- One of two arms that hold an anti-tip wheel behind the right track. It starts on the frame's outer side plate.
- Datum: drive axle centre on that plate's outer face; x rearwards, z up, y inwards.
- On the plate: the M12 axle at (0, 0) and an M6 thread at (36, 24). A guard occupies the face ahead of x = -26 and, below z = -30, ahead of x = -10. Between z = -14 and z = -30 its edge slants from the one to the other.
- A brace between the arms offers M6 threads at (88, 17) and (88, -17).
- The wheel's M10 bolt is at (248, -7). It also clamps the other arm, whose face lies at y = 65. The wheel, 120 mm across, runs on the outer side.
- The track's tread reaches 101 mm behind the axle and starts at y = 11.
- Load: 390 N upward at the wheel when the machine tips back.
- Sand and salt; 200 a year.

The arm has to get from the side plate to the middle of the track, and it can only do so behind the tread. It runs straight to x = 119, 18 mm past the tread, and then steps inwards by 65 mm through two opposite 45-degree bends. Its end lies flat against the other arm.

It is laser cut from 4 mm 5052 and bent at 5 mm radius. Standing 78 mm high, it is stiff against the wheel's load: at the first bend 390 × 129 / 4,056 = 12 MPa.

The screw beside the axle is worked harder. Without friction under the axle nut it holds the arm's moment alone, 390 × 248 / 43 = 2.2 kN. That presses the 4 mm sheet with 93 MPa, which it can bear.

The front edge stops at x = -23, 3 mm from the guard, with its lower corner cut away. The end is rounded about the wheel's bolt.

CAD program (FreeCAD, mm):

```python
"""Right outer tail. Here y runs outwards and is 0 on the arm's outer face, so the side plate's face lies at y = -4."""

import FreeCAD as App
import Part
from FreeCAD import Vector
from math import cos, radians, sin, tan

CLEAR = {3: 3.4, 4: 4.5, 5: 5.5, 6: 6.6, 8: 9, 10: 11, 12: 13}  # ISO 273 clearance holes
AXLE_X = 770
AXLE_Z = 102
FRAME_V, PLATE_T = 60, 5
PLATE_V = FRAME_V + PLATE_T
TAIL_SCREW = (36, 24)
TAIL_T, TAIL_R, TAIL_ANGLE, TAIL_BEND_X, TAIL_H = 4, 5, 45, 119, 78
BRACE_SCREWS = [(88, 17), (88, -17)]
TIP_X = 1018
TIP_Z = 95


def outline(y, *corners):
    """A closed face at y through corners (x, z) or (x, z, radius)."""
    points = [Vector(c[0], y, c[1]) for c in corners]
    rounded = []
    for i, corner in enumerate(corners):
        p = points[i]
        if len(corner) == 2:
            rounded.append((p, None, p))
            continue
        radius = corner[2]
        u = (points[i - 1] - p).normalize()
        v = (points[(i + 1) % len(points)] - p).normalize()
        half = u.getAngle(v) / 2
        reach = radius / tan(half)
        middle = p + (u + v).normalize() * (radius / sin(half) - radius)
        rounded.append((p + u * reach, middle, p + v * reach))
    edges = []
    for i, (start, middle, end) in enumerate(rounded):
        edges.append(Part.LineSegment(rounded[i - 1][2], start).toShape())
        if middle is not None:
            edges.append(Part.Arc(start, middle, end).toShape())
    return Part.Face(Part.Wire(edges))


def double_bend(start_x, end_x, step, angle, t, r, height):
    """The two bends and the slanted flange between them, from y = 0 over to y = -step."""
    def at(centre, radius, turn):
        return centre + Vector(sin(turn), cos(turn), 0) * radius

    first = Vector(start_x, -t - r, -height / 2)
    second = Vector(end_x, r - step, -height / 2)
    arcs = [
        [at(first, r + t, a) for a in (0, angle / 2, angle)],
        [at(second, -r, a) for a in (angle, angle / 2, 0)],
        [at(second, -r - t, a) for a in (0, angle / 2, angle)],
        [at(first, r, a) for a in (angle, angle / 2, 0)],
    ]
    edges = []
    for i, arc in enumerate(arcs):
        edges.append(Part.Arc(*arc).toShape())
        edges.append(Part.LineSegment(arc[2], arcs[(i + 1) % 4][0]).toShape())
    return Part.Face(Part.Wire(edges)).extrude(Vector(0, 0, height))


def tail_arm(cheek, screws, step):
    """A cheek on the side plate that steps over to the middle of the track and carries the anti-tip wheel. It lies from y = 0 to -TAIL_T."""
    top = TAIL_H / 2
    angle = radians(TAIL_ANGLE)
    slant = (step - (2 * TAIL_R + TAIL_T) * (1 - cos(angle))) / sin(angle)
    end_x = TAIL_BEND_X + (2 * TAIL_R + TAIL_T) * sin(angle) + slant * cos(angle)
    axle = TIP_X - AXLE_X
    inwards = Vector(0, -1, 0)

    plate = outline(0, (TAIL_BEND_X, -top), (TAIL_BEND_X, top), *cheek).extrude(inwards * TAIL_T)
    leg = double_bend(TAIL_BEND_X, end_x, step, angle, TAIL_T, TAIL_R, TAIL_H)
    end = outline(
        -step, (end_x, top), (end_x, -top), (axle + 18, 4 - top, 28), (axle + 18, top - 4, 38)
    ).extrude(inwards * TAIL_T)
    arm = plate.multiFuse([leg, end]).removeSplitter()

    holes = [Part.makeCylinder(CLEAR[12] / 2, TAIL_T, Vector(0, 0, 0), inwards)]
    for x, z in [*screws, *BRACE_SCREWS]:
        holes.append(Part.makeCylinder(CLEAR[6] / 2, TAIL_T, Vector(x, 0, z), inwards))
    holes.append(Part.makeCylinder(10.5 / 2, TAIL_T, Vector(axle, -step, TIP_Z - AXLE_Z), inwards))
    return arm.cut(holes)


result = tail_arm([(-23, TAIL_H / 2, 4), (-23, -12, 6), (4, -TAIL_H / 2, 10)], [TAIL_SCREW], PLATE_V)
Part.show(result)
```
